- Holds a link's ball out to the side of a crank or lug, on an M3 screw, in a small needle-aiming robot.
- Datum: the lug's side face. The lug is plastic, 8 mm high; a metal bush in it, 4.96 across with an M3 thread, ends flush.
- The ball's near face is 6 mm away. It is flat, 6.7 across, with a 3.1 hole.
- The ball's centre is 9 mm away. Round it swings a link eye, 3.5 thick, with a mouth 8.4 across. It must tilt 21° toward the spacer without touching.
- The screw clamps ball and spacer onto the bush.
- Load: 50 N across the screw at the ball's centre, reversing.
- Wiped with disinfectant; no lubricant.
- 600 a year.

The load wants a thick spacer and the swinging eye wants a thin one, so it has two diameters. It is a small turned part in 7075-T6 aluminium, nickel-plated against disinfectant.

Next to the ball it is 5 mm across. The eye's mouth then touches it only at about 34° of tilt; at 7.5 mm the eye would touch at about 17°, short of the 21 needed.

At the lug it widens to a 7.5 foot, 1.7 thick, which still fits on the 8 mm face. The 50 N make 50 × 9 = 450 N mm there. Tipping over the foot's edge takes 450 / 3.75 = 120 N of clamping, against 180 with a 5 mm foot. A small cone joins the two diameters. Just above it the bending stress is about 50 × 6.8 / 10.5 = 32 MPa. The bore is 3.1, a close fit on the screw.

CAD program (CadQuery, mm):

```python
"""Pivot spacer."""

import cadquery as cq

PAIR = 27                               # between the two links of an arm
M3_FREE = 3.1
LUG_W = 9
BALL_W = 6
SPACER_D, SPACER_FOOT_D, SPACER_FOOT_L, SPACER_EDGE = 5, 7.5, 1.7, 0.5
SPACER_L = (PAIR - LUG_W - BALL_W) / 2

SPACER_PROFILE = [(SPACER_FOOT_D / 2, 0), (SPACER_FOOT_D / 2, SPACER_FOOT_L - SPACER_EDGE), (SPACER_FOOT_D / 2 - SPACER_EDGE, SPACER_FOOT_L),
                  (SPACER_D / 2 + SPACER_EDGE, SPACER_FOOT_L), (SPACER_D / 2, SPACER_FOOT_L + SPACER_EDGE), (SPACER_D / 2, SPACER_L)]

spacer = (
    cq.Workplane("XZ")
    .polyline([(M3_FREE / 2, 0), *SPACER_PROFILE, (M3_FREE / 2, SPACER_L)])
    .close()
    .revolve(360, (0, 0, 0), (0, 1, 0))
)

result = spacer
```
